This panel closes a nursery chest, and a baby is changed on it. Later it is the plain top of an ordinary chest, so its upper face must stay whole.

Datum: middle of the front edge, on the underside; y runs back.

- Chest outline: 800 wide, 385 deep. Its upper face is 15 above the datum, level with the boards that continue the surface 0.8 beyond the front and rear edges. The open joints may be 2 mm at most.
- Side walls, 15 thick, stand under x ±392.5. Their upper edges have 6 mm dowel holes at y 40 and 345, and cam-bolt bores at y 72 and 313.
- Rails support it at y 2 to 30 and 370 to 385. The rear one has 6 mm dowel holes at x ±200, y 377.5.
- Three steel tongues, 32 wide and 3 thick, lie on the front rail at x 0 and ±220 and reach in to y 14. They must slide out forwards, with the rear tilted up 2 degrees.

Load: 445 N at the middle. Yearly need: 2,000.

Everything happens on the underside. The panel is 15 mm MDF, routed and painted, with no hole through its upper face.

Each tongue gets a notch 38 wide, 20 deep from the front edge and 4 high. That gives 3 mm play at each side, 6 behind the tip and 1 above, enough for the tilt, and leaves 11 mm of board.

Pilots for the cam bolts are 5 mm across and 12 deep, so 3 mm remains under the face. Dowel holes are 9 deep.

With 445 N in the middle and no help from the rails, the bending stress at the middle notch would be 6.1 MPa (85,700 Nmm over 13,950 mm³). The rails are there to limit sag.

The ends are rounded at 6 mm, since children meet those edges. The front and rear edges are eased by only 1 mm: with the 0.8 gap, the joint opens to 1.8 at the surface. That is inside the 2 mm limit only while the gaps in front and behind stay nearly equal.

CAD program (OpenSCAD, mm):

```openscad
// Top.

$fn = 96;

WIDTH = 800;
DEPTH = 385;
PANEL = 15;
END_R = 6;
EASE = 1;
SIDE_X = (WIDTH - PANEL) / 2;
DOWEL_YS = [40, DEPTH - 40];  // joints of sides to top and bottom
FIXING_YS = [72, DEPTH - 72];
RAIL_DOWEL_XS = [-200, 200];  // pass the wall straps' pull from the rear rail into the top
DOWEL_D = 6;
DOWEL_IN = 8;
BOLT_PILOT = 5;
BOLT_IN = 11;
SPARE = 1;  // blind holes run on past what goes into them
TONGUE_XS = [-220, 0, 220];
NOTCH_W = 38;  // their room in the top's underside
NOTCH_L = 20;
NOTCH_D = 4;
NOTCH_R = 5.5;
HANDS = [-1, 1];  // left, right
SIDE_FIXINGS = [for (hand = HANDS, y = FIXING_YS) [hand * SIDE_X, y]];
SIDE_DOWELS = [for (hand = HANDS, y = DOWEL_YS) [hand * SIDE_X, y]];
RAIL_DOWELS = [for (x = RAIL_DOWEL_XS) [x, DEPTH - PANEL / 2]];
eps = 0.01;

module bore(points, d, depth) {
    for (p = points)
        translate([p[0], p[1], -eps])
            cylinder(d = d, h = depth + SPARE + eps);
}

// panel's outline across a width, with both upper corners rounded
module profile(width, r) {
    hull() {
        square([width, PANEL - r]);
        for (x = [r, width - r])
            translate([x, PANEL - r])
                circle(r);
    }
}

module panel() {
    intersection() {
        translate([-WIDTH / 2, 0, 0])
            rotate([90, 0, 90])
                linear_extrude(WIDTH)
                    profile(DEPTH, EASE);
        translate([-WIDTH / 2, DEPTH, 0])
            rotate([90, 0, 0])
                linear_extrude(DEPTH)
                    profile(WIDTH, END_R);
    }
}

module notches() {
    for (x = TONGUE_XS)
        translate([x, 0, -eps])
            linear_extrude(NOTCH_D + eps)
                offset(r = NOTCH_R)
                    offset(delta = -NOTCH_R)
                        square([NOTCH_W, 2 * NOTCH_L], center = true);
}

module top() {
    difference() {
        panel();
        notches();
        bore(concat(SIDE_DOWELS, RAIL_DOWELS), DOWEL_D, DOWEL_IN);
        bore(SIDE_FIXINGS, BOLT_PILOT, BOLT_IN);
    }
}

top();
```
